A hand-worked gripper, 800 a year, needs its right finger, which swings 23 degrees shut on an upright pivot; measure x outward and y rearward from that axis along the finger, z from the handle's foot. Two 13 × 4 mm bearings lie between z 84.4 and 96.3; module 1 teeth, 40 to the circle, mesh with the other finger at 40 mm centres, 162 degrees from x when open; a roller's 4.98 mm stud with an M2.5 screw stands at (13.2, 46.2), its roller resting at z 95.05; a 4 × 2 mm magnet lies at (−12.5, −0.4) in the top; the tip's two tongues, x 0 to 5 and 17.4 high about z 69.5 with the cable's 6.2 mm gap between them, enter at y −89.2 and take an M3 screw each at y −79, 12 apart; a soft pad is bonded at x −3.3, its back lined with half-round cells 2.5 mm wide, 3.9 apart from y −82.2. The housing's floor, z 82 to 84, passes between root and beam, a 1.6 mm cable runs inside, a 0.6 mm plate on 2.2 mm tapping screws at (12.5, −34) and (10, −62) closes the beam from below at z 60.5, and a hard squeeze puts 82 N outward on the tip at y −114.

The finger has to be light, hollow for its cable and stiff enough to carry 82 N at 114 mm, with gear teeth and bearing seats in one piece. Glass-filled nylon, PA6-GF30, does this in one moulding.

The root runs above the housing's floor and the beam below it, joined by a solid neck with three ribs of 1.8 mm. The beam is a box with side walls of 1.6 mm, open below so that a core can leave it and the cable can be laid in. The pockets' inside corners are rounded by at least 0.8 mm, and the walls have 0.6 degrees of draft.

Six teeth span 45 degrees between first and last, well over the 23 degrees of swing. Moulded seats would not be true enough for the bearings, so they are bored to 12.94 mm for a light press. The stud's seat is finished to 5.02 mm, with a metal insert below it for the screw. Three pegs on the inner face locate the pad.

The model, in CadQuery:

```python
"""Right finger."""

import math
import cadquery as cq

PIVOT_X = 20
JAW_ANGLE = 17.75
FINGER_Z, ROOT_Z, ROOT_TOP, ARM_TOP = 58.5, 84.4, 96.3, 94.3
FINGER_EDGE_R, FINGER_EDGE_END = 0.6, -8.4  # the top edges are rounded as far as the housing
DRAFT, SHUT_OFF = 0.6, 3  # a face on which the halves of a mould shut leans by SHUT_OFF
FINGER_WALL, FINGER_INSIDE_R, POCKET_R = 1.6, 0.8, 1.25  # the draft leaves a pocket's corners R0.9 at its ceiling
BEAM_OUT, BEAM_IN, BEAM_END, NOSE_Y = 22.1, -3.3, -89.2, -84.5
BEAM_KNEE, BEAM_ELBOW = -64.5, -22.5
FINGER_TOP = [(-100, 80.4), (-25.4, 81.5, 11), (-12.2, ROOT_TOP, 9), (7.7, ROOT_TOP), (9.3, ARM_TOP, 3), (60, ARM_TOP)]
FINGER_CEILING = [(-100, 78.7), (-24.2, 79.7, 13), (-10.9, 93.7, 6), (6.2, 93.7, 2), (8, 91.9, 2), (60, 91.9)]
BEAM_BACK, BACK_WALL, NECK_L, NECK_R = [(-25, -25.5), (3, -18.3), (30, -7.3)], 1.1, 3, 1.7  # at its foot; it follows the housing's front and blends into the root
GEAR_MODULE, GEAR_TEETH, SECTOR_TEETH, GEAR_FACE, BACKLASH = 1, 40, 6, 8, 0.12
CRANK_RIBS, CRANK_RIB_T, CRANK_PAD_Y = (-4.6, 1.7, 6.2), 1.8, -17.5  # they carry the beam over the housing's floor
RIB_Z, FINGER_RIB_T, HUB_RIBS = 71.5, 1.3, (90, 147, 182, 212)
HUB_D, MAGNET_AT, MAGNET = 17.4, (-12.5, -0.4), (4, 2)  # the right finger's, north up
CABLE_X, CABLE_NOTCH, CABLE_EXIT, CABLE_EXIT_SLOT = 10, 3.2, (4.2, 13.3), (3.4, 6.4)  # the exit passes the cable's plug
PLATE_Z = 60.5
PLATE_BOSS_D = 4.6
PLATE_SCREWS = [(12.5, -34), (10, -62)]
PAD_H = 19.2
CELL_PITCH = 3.9
CELL_FIRST = -82.2
CELL_D = 2.5
PAD_KEYS = (2, 7, 12)  # cells of the back row that keys on the beam fill
TIP_Z = 69.5
TIP_IN = -7.4
TIP_OUT = 10
TIP_SCREW_Y, TIP_SCREW_PITCH, TIP_RECESS_D = -79, 12, 6.2
TONGUE_IN = 0
TONGUE_OUT = 5
TONGUE_H = 17.6
SEAT_T = 2
BEARING = (5, 7.6, 8, 13, 4)  # 695, in the hubs and as rollers: bore, inner ring, outer ring's bore, outside, width
HUB_SEAT_D = 12.94
HUB_BORE = 11.2
ARM_R = 48
ROLLER_X = 18.5
STUD_SEAT_D = 5.02
STUD_SEAT_Z = 89.5
STUD_BOSS_D = 8.6
CAM_T = 3.5
RAIL_Z = 85.3
CARRIAGE_H = 10
CLEAR = {2: 2.2, 2.5: 2.9, 3: 3.4}
INSERT_D = 3.5
PILOT_D = 1.8


def sin(degrees):
    return math.sin(math.radians(degrees))


def cos(degrees):
    return math.cos(math.radians(degrees))


def tan(degrees):
    return math.tan(math.radians(degrees))


def turned(point, angle):
    x, y = point
    return x * cos(angle) - y * sin(angle), x * sin(angle) + y * cos(angle)


CAM_Z = RAIL_Z + CARRIAGE_H
ROLLER_Z = CAM_Z + (CAM_T - BEARING[4]) / 2
ROLLER_OPEN = (ROLLER_X, math.sqrt(ARM_R**2 - (PIVOT_X - ROLLER_X) ** 2))
ARM_END = turned((ROLLER_X - PIVOT_X, ROLLER_OPEN[1]), -JAW_ANGLE)


def outline(points):
    """A polygon; a third number rounds that corner."""
    corners = [p[:2] for p in points]
    turn = sum(a[0] * b[1] - a[1] * b[0] for a, b in zip(corners, corners[1:] + corners[:1]))
    ordered = corners if turn > 0 else corners[::-1]
    face = cq.Face.makeFromWires(cq.Wire.makePolygon([cq.Vector(*c) for c in ordered], close=True))
    for x, y, radius in (p for p in points if len(p) == 3):
        corner = min(face.Vertices(), key=lambda v: (v.Center() - cq.Vector(x, y)).Length)
        face = face.fillet2D(radius, [corner])
    return face


def span(xs, ys, radius=None):
    """A rectangle between two x and two y."""
    return outline([(x, y, radius) if radius else (x, y) for x, y in ((xs[0], ys[0]), (xs[1], ys[0]), (xs[1], ys[1]), (xs[0], ys[1]))])


def disc(at, diameter):
    return cq.Face.makeFromWires(cq.Wire.makeCircle(diameter / 2, cq.Vector(*at), cq.Vector(0, 0, 1)))


def grown(face, amount, kind="arc"):
    """What an offset makes of a face without holes."""
    return [cq.Face.makeFromWires(wire) for wire in face.outerWire().offset2D(amount, kind)]


def drafted(faces, z, height, taper=DRAFT):
    """Faces without holes, drawn out from that level and narrowing."""
    outlines = [face.outerWire().moved(cq.Location(cq.Vector(0, 0, z))) for face in faces]
    solids = [cq.Solid.extrudeLinear(cq.Face.makeFromWires(wire), cq.Vector(0, 0, height), taper) for wire in outlines]
    return cq.Workplane(obj=cq.Compound.makeCompound(solids))


def cylinder(at, diameter, height):
    return cq.Solid.makeCylinder(diameter / 2, height, cq.Vector(*at), cq.Vector(0, 0, 1))


def cone(at, foot_r, top_r, height):
    return cq.Solid.makeCone(foot_r, top_r, height, cq.Vector(*at), cq.Vector(0, 0, 1))


def finger_plan(inset=0.0):
    """The right finger seen from above; with an inset, its hollow."""
    def at_arm(side, beyond):
        x, y = turned((side, ARM_R + beyond), math.degrees(math.atan2(-ARM_END[0], ARM_END[1])))
        return x, y, 4
    nose = [] if inset else [(TIP_IN - 0.1, BEAM_END), (TIP_IN - 0.1, NOSE_Y)]
    plan = outline([(BEAM_OUT, BEAM_ELBOW, 8), (13.2, -9, 8), (13.2, 6, 20), at_arm(4.7, 4.7), at_arm(-4.7, 4.7), (-7.6, 5.4, 2), (-15.4, 9.2), (-18.6, 1),
                    (-17, -8.4), (-9.5, -19, 20), (BEAM_IN, -30, 20), (BEAM_IN, BEAM_END if inset else NOSE_Y), *nose[::-1], (TIP_OUT + 0.2, BEAM_END), (BEAM_OUT, BEAM_KNEE, 14)])
    return grown(plan, -inset, "intersection")[0] if inset else plan


def under(line, inset=0.0):
    """All that lies below a line of the side view, by that much."""
    side = outline([*line, (line[-1][0], 40), (line[0][0], 40)])
    if inset:
        side = grown(side, -inset)[0]
    return cq.Workplane("YZ", origin=(-40, 0, 0)).placeSketch(cq.Sketch().face(side.outerWire())).extrude(80)


def behind_beam():
    """The room under the finger's root, which the housing's floor takes."""
    left, knee, right = BEAM_BACK
    room = drafted([outline([left, (*knee, 12), right, (right[0], 60), (left[0], 60)])], FINGER_Z - 1, ROOT_Z - FINGER_Z + 1, SHUT_OFF)
    return room.edges(">Z").filter(lambda e: e.Center().y < 10).fillet(NECK_R)


def gear_sector(first):
    """Involute teeth, the first at that angle."""
    pitch_r, step = GEAR_MODULE * GEAR_TEETH / 2, 360 / GEAR_TEETH
    base, root, tip = pitch_r * cos(20), pitch_r - 1.25 * GEAR_MODULE, pitch_r + GEAR_MODULE

    def half_tooth(r):
        pressure = math.acos(min(base / r, 1))
        return step / 4 - math.degrees(BACKLASH / 2 / pitch_r - tan(20) + math.radians(20) + math.tan(pressure) - pressure)

    radii, middles = (root, (root + pitch_r) / 2, pitch_r, (pitch_r + tip) / 2, tip), [first + k * step for k in range(SECTOR_TEETH)]
    sector = cq.Workplane("XY", origin=(0, 0, ROOT_Z)).moveTo(*turned((root - 4, 0), first - half_tooth(root)))
    for middle in middles:
        rising, falling = ([turned((r, 0), middle + side * half_tooth(r)) for r in radii] for side in (-1, 1))
        sector = (
            sector.lineTo(*rising[0])
            .spline(rising[1:], includeCurrent=True)
            .lineTo(*falling[-1])
            .spline(falling[-2::-1], includeCurrent=True)
        )
    return sector.lineTo(*turned((root - 4, 0), middles[-1] + half_tooth(root))).close().extrude(GEAR_FACE)


def tongue_gate():
    """The opening in the beam's end for the tip's tongues."""
    return drafted([span((TONGUE_IN - 1.4, TONGUE_OUT + 3), (BEAM_END - 4, BEAM_END + 4.2))], FINGER_Z - 1, TIP_Z + TONGUE_H / 2 + 1.2 - FINGER_Z, SHUT_OFF)


def tip_screw_bores(reach=20.0):
    places = [(TIP_SCREW_Y, TIP_Z + k * TIP_SCREW_PITCH / 2) for k in (1, -1)]
    seat = (TONGUE_OUT + SEAT_T, 0, 0)
    recesses = cq.Workplane("YZ", origin=seat).pushPoints(places).circle(TIP_RECESS_D / 2).extrude(reach)
    return recesses.union(cq.Workplane("YZ", origin=seat).pushPoints(places).circle(CLEAR[3] / 2).extrude(-SEAT_T))


def beam_back():
    """The beam's rear wall with the solid neck above it, seen from below: two lengths, with a notch for the cable between them."""
    def on_back(x, dy, *radius):
        (x0, y0), (x1, y1) = BEAM_BACK[:2] if x < BEAM_BACK[1][0] else BEAM_BACK[1:]
        return x, y0 + (y1 - y0) * (x - x0) / (x1 - x0) + dy, *radius

    knee, inner, outer = BEAM_BACK[1][0], CABLE_X - CABLE_NOTCH / 2, CABLE_X + CABLE_NOTCH / 2
    return [outline([on_back(-20, -BACK_WALL), on_back(knee, -BACK_WALL, 12), on_back(inner, -BACK_WALL, 0.4), on_back(inner, NECK_L, 0.4), on_back(knee, NECK_L, 12), on_back(-20, NECK_L)]),
            outline([on_back(25, -BACK_WALL), on_back(outer, -BACK_WALL, 0.4), (outer, 0), (25, 0)])]


def screw_seat():
    """The tip screws' seat, seen from below."""
    seat = span((TONGUE_OUT + 0.2, BEAM_OUT + 2), (TIP_SCREW_Y - 5.6, TIP_SCREW_Y + 5.2), 0.4)
    return seat.cut(span((TONGUE_OUT + SEAT_T, BEAM_OUT + 2), (TIP_SCREW_Y - 4.1, TIP_SCREW_Y + 3.8))).Faces()


def finger_ribs():
    """Ribs, hub and stud boss, at the size that their draft leaves at the beam's foot."""
    beam, root = (2 * (z - FINGER_Z) * tan(DRAFT) for z in (RIB_Z, ROOT_Z))
    cross, crank, spoke = (FINGER_RIB_T - beam) / 2, (CRANK_RIB_T - beam) / 2, (FINGER_RIB_T - root) / 2
    return [
        *[span((BEAM_IN, BEAM_OUT), (y - cross, y + cross)) for _, y in PLATE_SCREWS],
        *[span((x - crank, x + crank), (PLATE_SCREWS[0][1], 0)) for x in CRANK_RIBS],
        span((CABLE_X + CABLE_NOTCH / 2, BEAM_OUT), (CRANK_PAD_Y, CRANK_PAD_Y / 2), 0.4),
        *[outline([turned(p, angle) for p in ((0, -spoke), (ARM_R / 2, -spoke), (ARM_R / 2, spoke), (0, spoke))]) for angle in HUB_RIBS],
        disc((0, 0), HUB_D - root),
        disc(ARM_END, STUD_BOSS_D - root),
    ]


def finger_pockets(*standing, inset=0.0):
    """The room between what stands in the finger, with round corners."""
    rooms = [room for room in finger_plan(FINGER_WALL).cut(*standing).clean().Faces() if room.Area() > (2 * POCKET_R) ** 2]
    cores = [core for room in rooms for core in grown(room, -POCKET_R)]
    return [pocket for core in cores for pocket in grown(core, POCKET_R - inset / cos(DRAFT))]


def swollen(solid, amount):
    """A solid grown on all sides, with round edges."""
    shells = cq.Workplane(obj=solid).shell(amount).val().Shells()
    return cq.Solid.makeSolid(max(shells, key=lambda s: s.Area()))


def finger_hollow():
    """What the mould's core takes out from below: the pockets, the room under the ribs, and the plate's recess."""
    foot = FINGER_Z - 1
    bosses = [disc(at, PLATE_BOSS_D) for at in PLATE_SCREWS]
    pockets = drafted(finger_pockets(*beam_back(), *screw_seat(), *bosses, *finger_ribs(), inset=FINGER_INSIDE_R), foot, ROOT_TOP - foot)
    pockets = pockets.intersect(under(FINGER_CEILING, FINGER_INSIDE_R))
    hollow = cq.Workplane(obj=cq.Compound.makeCompound([swollen(s, FINGER_INSIDE_R) for s in pockets.val().Solids()]))

    under_ribs = drafted(finger_pockets(*beam_back(), *screw_seat()), foot, RIB_Z - foot)
    for at in PLATE_SCREWS:
        under_ribs = under_ribs.cut(cone((*at, foot), PLATE_BOSS_D / 2, PLATE_BOSS_D / 2 + (RIB_Z - foot) * tan(DRAFT), RIB_Z - foot))

    recess = drafted(finger_plan(FINGER_WALL).cut(*beam_back()).clean().Faces(), foot, PLATE_Z - foot)
    return hollow.union(under_ribs).union(recess)


def finger_bores():
    """From below: the lower bearing seat, which is bored, and what core pins leave, the plate's pilot holes and the nose's relief."""
    pins = cq.Workplane(obj=cylinder((0, 0, ROOT_Z), HUB_SEAT_D, BEARING[4]))
    pins = pins.union(cone((0, 0, ROOT_Z), HUB_SEAT_D / 2 + 0.3, HUB_SEAT_D / 2, 0.3))
    for at in PLATE_SCREWS:
        pins = pins.union(cone((*at, PLATE_Z), PILOT_D / 2, PILOT_D / 2 - 0.18, 18))
    return pins.union(cone(((TIP_IN + TONGUE_IN) / 2 - 0.4, (BEAM_END + NOSE_Y) / 2, FINGER_Z), 1.1, 0.9, 20))


def finger(first_tooth):
    """The right-hand form of beam, crank, hub, gear sector and cam arm."""
    def on_top(edge):
        box = edge.BoundingBox()
        return box.zmin > FINGER_TOP[0][1] and box.ylen > 0.1 and NOSE_Y < edge.Center().y < FINGER_EDGE_END

    part = drafted([finger_plan()], FINGER_Z, ROOT_TOP - FINGER_Z + 1).intersect(under(FINGER_TOP))
    part = part.edges().filter(on_top).fillet(FINGER_EDGE_R)
    part = part.union(gear_sector(first_tooth))
    keys = (
        cq.Workplane("XY", origin=(0, 0, FINGER_Z))
        .pushPoints([(BEAM_IN, CELL_FIRST + k * CELL_PITCH) for k in PAD_KEYS])
        .circle(CELL_D / 2 - 0.05)
        .extrude(PAD_H * 0.7, taper=DRAFT)
    )
    part = part.union(keys)
    part = part.cut(behind_beam()).cut(finger_hollow()).cut(tongue_gate()).cut(finger_bores()).cut(tip_screw_bores())

    part = (
        part.cut(cylinder((0, 0, ROOT_TOP - BEARING[4]), HUB_SEAT_D, BEARING[4]))
        .cut(cone((0, 0, ROOT_TOP - 0.3), HUB_SEAT_D / 2, HUB_SEAT_D / 2 + 0.3, 0.3))
        .cut(cylinder((0, 0, ROOT_Z), HUB_BORE, ROOT_TOP - ROOT_Z))
    )
    part = (
        part.union(cone((*ARM_END, ARM_TOP), STUD_BOSS_D / 2, BEARING[1] / 2, ROLLER_Z - ARM_TOP))
        .cut(cylinder((*ARM_END, STUD_SEAT_Z), STUD_SEAT_D, ROLLER_Z - STUD_SEAT_Z))
        .cut(cylinder((*ARM_END, ROOT_Z), INSERT_D, STUD_SEAT_Z - ROOT_Z))
    )
    (x, y), (width, length) = CABLE_EXIT, CABLE_EXIT_SLOT
    cable_exit = span((x - width / 2, x + width / 2), (y - length / 2, y + length / 2), 1.4)
    return part.cut(drafted([cable_exit], ROOT_TOP, -5.5))


MESH = 180 - JAW_ANGLE  # where the open sectors touch: a gap of the right, a tooth of the left

magnet_depth = MAGNET[1] - 0.2
result = finger(MESH - 180 / GEAR_TEETH).cut(cylinder((*MAGNET_AT, ROOT_TOP - magnet_depth), MAGNET[0] + 0.1, magnet_depth))
```
